- Right side of a switch frame. It ties five welded cross members to the cubicle and carries the drive cage on its outer face.
- Positions are forward of the mounting face / above the switch base, in mm.
- Cubicle: M12 at heights 90, 490 and 750, 19 outward from the plate's inner face.
- Cross members reach 198 forward at heights 795–830, and 148 forward below 712.
- Snap-in bushes for 32 mm holes in 4 mm material: 104/494 and 105/120.
- Cage screws, M8: 136/461, 136/187, 20/187, 43.3/302.4.
- The cage's back starts 9 from the mounting face. A 52 mm bearing at 68.9/366.8 projects 5 from it. Bush at 130/435, 14 mm outside; 12 mm shaft at 122/270, in a bearing 16 mm outside that projects 2.5 from the cage's back.
- Earth bolt M12: 78/38.
- Load: closing spring, 2.9 kN, through the cage.
- Indoors; 2,000 a year.

The plate has to join, hang and clear many things, but it guides only two shafts. I laser-cut it from 4 mm S235 and fold one edge, so all the holes come from one setting and the steel welds easily.

The 39 mm flange turns outward to meet the cubicle bolts. Its 13 × 30 mm slots run vertically and allow height adjustment. The bend ends 8 mm from the mounting face, so the cage's back, starting at 9 mm, lies flat.

The plate is 198 mm deep only at the top, where the cross member needs it. It slopes back to 152 mm below.

Only the two 32 mm bush holes are fits. The bearing gets a 54 mm opening and the other shafts 16 and 18 mm, because the cage locates them. Four 9 mm holes take the cage screws. Shared evenly, 2.9 kN puts 725 N on each, or 725/(8 × 4) = 23 MPa of bearing pressure. Further openings are cut in the same pass.

The model, in FreeCAD:

```python
"""Right plate, lying on its inner face.

x = 0 is the mounting face, with forward toward -x; y is the height above the switch base, and z points outward.
"""

from math import acos, atan2, cos, degrees, dist, radians, sin, tan

import FreeCAD as App
import Part
from FreeCAD import Vector

O = (0, 0)
SIDES = (-1, 1)
CLEAR = {4: 4.5, 5: 5.5, 6: 6.6, 8: 9, 10: 11, 12: 13.5}
SHEET = 4
INSIDE = 301
FOOT, TOP, DEPTH, HEAD_DEPTH, FLANGE = 10, 830, 152, 198, 39
SLOT_Y, SLOT_Z, SLOT = 320, (90, 490, 750), (30, 13)  # M12 fixing, 640 x 660
EARTH_BOLT = (-78, 38)
SHUTTER_HOLE, AUXILIARY_HOLE = (-141, 764), (-87, 597)
MAIN = (-104, 494)
ROCKER = (-130, 435)
PORT = (-60, 350)
DOOR = (-105, 120)
TRIP = (-122, 270)
SWING = 54
CRANK_R, CRANK_ANGLE, ROCKER_R, ROCKER_ANGLE = 50, 70, 85, 28
ECCENTRIC = 19
ECCENTRIC_ANGLE = 118
CAM_BEARING = (25, 52, 15)
PILLARS = ((-136, 461), (-136, 187), (-20, 187))
LATCH_ANGLE = 168
BUFFER_D = 25
SQUEEZE = 0.5
TERMINALS_X = -50
P_CLIP_REACH = 11
LEAD_CLIP = (TERMINALS_X - P_CLIP_REACH, 203)


def polar(at, r, angle):
    return at[0] + r * cos(radians(angle)), at[1] + r * sin(radians(angle))


def bearing(a, b):
    return degrees(atan2(b[1] - a[1], b[0] - a[0]))


def swung(point, angle, about=O):
    return polar(about, dist(about, point), bearing(about, point) + angle)


def seen(point, origin):
    return point[0] - origin[0], point[1] - origin[1]


def apex(a, from_a, b, from_b, side):
    """The point at these distances from a and b, left (1) or right (-1) of the line between them."""
    span = dist(a, b)
    return polar(a, from_a, bearing(a, b) + side * degrees(acos((from_a**2 + span**2 - from_b**2) / (2 * from_a * span))))


def rocker_turn(main):
    return ROCKER_ANGLE - bearing(ROCKER, apex(ROCKER, ROCKER_R, swung(CRANK_PIN, -main, MAIN), LINK, -1))


CRANK_PIN, ROCKER_PIN = polar(MAIN, CRANK_R, CRANK_ANGLE), polar(ROCKER, ROCKER_R, ROCKER_ANGLE)
LINK = dist(CRANK_PIN, ROCKER_PIN)
LATCHED = rocker_turn(SWING)
CAMSHAFT = polar(PORT, ECCENTRIC, ECCENTRIC_ANGLE)
LATCH = [swung(seen(polar(polar(TRIP, 6, LATCH_ANGLE), along, LATCH_ANGLE + 90), ROCKER), LATCHED) for along in (0.45, -3)]
TAIL_ANGLE = bearing(O, LATCH[1])
BUFFER = polar(polar(ROCKER, 158, TAIL_ANGLE), BUFFER_D / 2 - SQUEEZE, TAIL_ANGLE + 90)


def outline(*corners):
    """Draws a polygon as a face in XY; a corner's third number is its radius."""
    points = [Vector(c[0], c[1], 0) for c in corners]
    bends = []
    for i, corner in enumerate(corners):
        at = points[i]
        if len(corner) == 3:
            radius = corner[2]
            back = (points[i - 1] - at).normalize()
            ahead = (points[(i + 1) % len(points)] - at).normalize()
            half = back.getAngle(ahead) / 2
            reach = radius / tan(half)
            middle = at + (back + ahead).normalize() * (radius / sin(half) - radius)
            bends.append((at + back * reach, middle, at + ahead * reach))
        else:
            bends.append((at,))
    edges = []
    for i, bend in enumerate(bends):
        edges.append(Part.LineSegment(bends[i - 1][-1], bend[0]).toShape())
        if len(bend) == 3:
            edges.append(Part.Arc(*bend).toShape())
    return Part.Face(Part.Wire(edges))


def folded(x0, x1, legs, y0, y1, t=SHEET, z=0, radius=1):
    """Makes a sheet that lies on z, with its edges at x0 and x1 folded up to the heights in legs; the inner radius is in thicknesses."""
    ends = [[(x, z, (radius + 1) * t), (x, z + leg), (x + way * t, z + leg), (x + way * t, z + t, radius * t)] if leg else [(x, z), (x, z + t)]
            for x, way, leg in zip((x0, x1), (1, -1), legs)]
    section = outline(*ends[0], *ends[1][::-1])
    section.Placement = App.Placement(Vector(0, y1, 0), App.Rotation(Vector(1, 0, 0), 90))
    return section.extrude(Vector(0, y0 - y1, 0))


def slot(y, z):
    length, width = SLOT
    r = width / 2
    h = length / 2 - r
    x = -SHEET
    a, b = Vector(x, y - h, z - r), Vector(x, y + h, z - r)
    c, d = Vector(x, y + h, z + r), Vector(x, y - h, z + r)
    wire = Part.Wire([
        Part.LineSegment(a, b).toShape(),
        Part.Arc(b, Vector(x, y + h + r, z), c).toShape(),
        Part.LineSegment(c, d).toShape(),
        Part.Arc(d, Vector(x, y - h - r, z), a).toShape(),
    ])
    return Part.Face(wire).extrude(Vector(2 * SHEET, 0, 0))


def side_plate(hand, options):
    plate = folded(*sorted((-hand * HEAD_DEPTH, 0)), (0, FLANGE)[::hand], FOOT, TOP)
    corners = [(-hand * x, z) for x, z in ((HEAD_DEPTH, FOOT), (DEPTH, FOOT), (DEPTH, 648), (HEAD_DEPTH, 788))]
    cuts = [outline(*corners).extrude(Vector(0, 0, SHEET))]
    for d, (x, z) in [(32, MAIN), (32, DOOR), (22, SHUTTER_HOLE), (16, (-170, 813)), *options]:
        cuts.append(Part.makeCylinder(d / 2, SHEET, Vector(hand * x, z, 0)))
    cuts += [slot(z, SLOT_Y - INSIDE) for z in SLOT_Z]
    return plate.cut(cuts).removeSplitter()


accessories = [(-113, 820), (-113, 742), (-22, 742), (-130, 688), (-30, 688)]
accessories += [(AUXILIARY_HOLE[0] + 24 * i, AUXILIARY_HOLE[1] + 16 * j) for i in SIDES for j in SIDES]

result = side_plate(1, [(38, AUXILIARY_HOLE), (CAM_BEARING[1] + 2, CAMSHAFT), (16, ROCKER), (18, TRIP), (CLEAR[12], EARTH_BOLT), (CLEAR[6], LEAD_CLIP),
                      *[(5, at) for at in accessories], *[(CLEAR[8], at) for at in (*PILLARS, BUFFER)]])
Part.show(result)
```
